Design the moving plate on top of a valve actuator's rolling diaphragm. Zero is its underside.

Six springs, 52 mm outside on a 120 mm circle, push it down with 4.4 kN in all, rising to 9.3 kN after its 25 mm lift. They need a flat seat. A 14 mm stem end passes through the centre.

The diaphragm supports itself on the plate's outside up to 54 mm. It rolls between there and a casing wall of 222 mm bore, and needs a 13 mm gap.

With the valve shut, the flat inside of the lid is 92 mm above zero; an 18 mm radius joins it to the wall. The plate must stop against the upper casing after exactly 25 mm, and must not load the flat of the lid, which is weak in bending. At 4 bar the stop takes 4.4 kN. The spring side breathes damp outside air. We build 2,000 a year.

A deep cup does all three jobs: its floor seats the springs, its wall backs the diaphragm and its rim is the stop. At 2,000 a year I draw it from 4 mm DC01 sheet, a soft drawing steel, pierce the 14.4 mm centre hole afterwards, turn the rim to height, because drawing leaves it wavy and it sets the lift, and zinc plate it against the damp.

The 13 mm gap sets the outside at 196 mm. The bottom corner has a 12 mm outer radius, so 8 mm inside, twice the sheet. The flat floor then reaches 86 mm from the axis, which is just where the springs end.

The wall is 66.3 mm high. That is 12 mm more than the diaphragm needs, and it comes from the stop: after 25 mm of lift the outer edge of the rim meets the casing's 18 mm corner, which is stiff, and the flat of the lid is left alone. The 4.4 kN is under 2 MPa on the wall's section.

The part in CadQuery (millimetres):

```python
"""Diaphragm plate."""

from math import sqrt
import cadquery as cq

STROKE = 25
CASE_D = 230
CASE_H = 59
CASE_T = 4
CASE_R = 22
RIM_GAP = 2
PLATE_DROP = 36
PLATE_D, PLATE_R, PLATE_HOLE = 196, 12, 14.4
LID_H, LID_R = PLATE_DROP + RIM_GAP / 2 + CASE_H - CASE_T, CASE_R - CASE_T  # from the plate's underside to the upper casing; its inner corner
PLATE_H = LID_H - STROKE - LID_R + sqrt(LID_R ** 2 - ((PLATE_D - CASE_D) / 2 + CASE_R) ** 2)  # at full lift its rim meets that stiff corner

result = (
    cq.Workplane("XZ")
    .moveTo(0, 0)
    .lineTo(PLATE_D / 2 - PLATE_R, 0)
    .tangentArcPoint((PLATE_D / 2, PLATE_R), relative=False)
    .lineTo(PLATE_D / 2, PLATE_H)
    .lineTo(PLATE_D / 2 - CASE_T, PLATE_H)
    .lineTo(PLATE_D / 2 - CASE_T, PLATE_R)
    .tangentArcPoint((PLATE_D / 2 - PLATE_R, CASE_T), relative=False)
    .lineTo(0, CASE_T)
    .close()
    .revolve(360, (0, 0, 0), (0, 1, 0))
    .faces("<Z")
    .workplane(origin=(0, 0, 0))
    .hole(PLATE_HOLE)
)
```
